- Conducts up to 1200 A inside a breaker, from flexible braid to a cable lug.
- Datum: axis of the lug's M10 bolt, on the moulded floor under the strap. The bolt comes up through floor and strap into the lug.
- Braid: 34 mm wide in all and 10 mm thick. It comes down to the floor and ends against a plane 91 mm from the bolt, toward the contacts.
- Lug: 54 mm wide, from 16 mm on the contact side of the bolt to 48 mm beyond it.
- A current transformer surrounds the strap 56 mm from the bolt, on the contact side. Its opening is 46.4 mm wide, and its coil starts 14 mm above the floor.
- The case ends 53 mm beyond the bolt.
- Surroundings reach 40 °C outside the case.
- 24,000 a year.

The transformer's opening sets the section. Copper bar of 44.45 x 12.7 mm passes it with 1 mm at each edge and 1.3 mm under the coil, and carries 1200 / 564 = 2.1 A/mm². A stock size also means that a saw cut and one drilled hole finish the shape.

The strap is 140 mm long. One end stands at the braid's plane, so the braid is welded flat on the end face, over the full 12.7 mm of its height. The other end runs 49 mm past the bolt, under the whole lug, and stops 4 mm inside the case.

The 11 mm hole clears the M10 bolt. It leaves 425 mm², or 2.8 A/mm² if all the current had to pass it, though the lug takes much of it first. The ends are silvered for the joints. Epoxy covers the length between them, where steel and windings are about a millimetre away.

The model, in FreeCAD:

```python
"""Large load strap."""

import FreeCAD as App
import Part
from FreeCAD import Vector

CLEAR = {3: 3.4, 4: 4.5, 5: 5.5, 6: 6.6, 8: 9, 10: 11, 12: 13.5}  # clearance holes


class Frame:
    """One size of three-pole breaker: X from line to load end with 0 at the handle, Z from its back."""

    def __init__(self, ends, load_t, load_w, weld, lug_x, lug_bolt):
        self.ends = ends
        self.load_t = load_t
        self.load_w = load_w
        self.weld = weld
        self.lug_x = lug_x
        self.lug_bolt = lug_bolt


LARGE = Frame(ends=(-205, 201), load_t=12.7, load_w=44.45, weld=57, lug_x=148, lug_bolt=(10, 35))


def holes(shape, points, diameter, z0, z1):
    for x, y in points:
        shape = shape.cut(Part.makeCylinder(diameter / 2, z1 - z0, Vector(x, y, z0)))
    return shape


f = LARGE

start, end = f.weld, f.ends[1] - 4
strap = Part.makeBox(end - start, f.load_w, f.load_t, Vector(start - f.lug_x, -f.load_w / 2, 0))
strap = holes(strap, [(0, 0)], CLEAR[f.lug_bolt[0]], 0, f.load_t)

result = strap
Part.show(result)
```
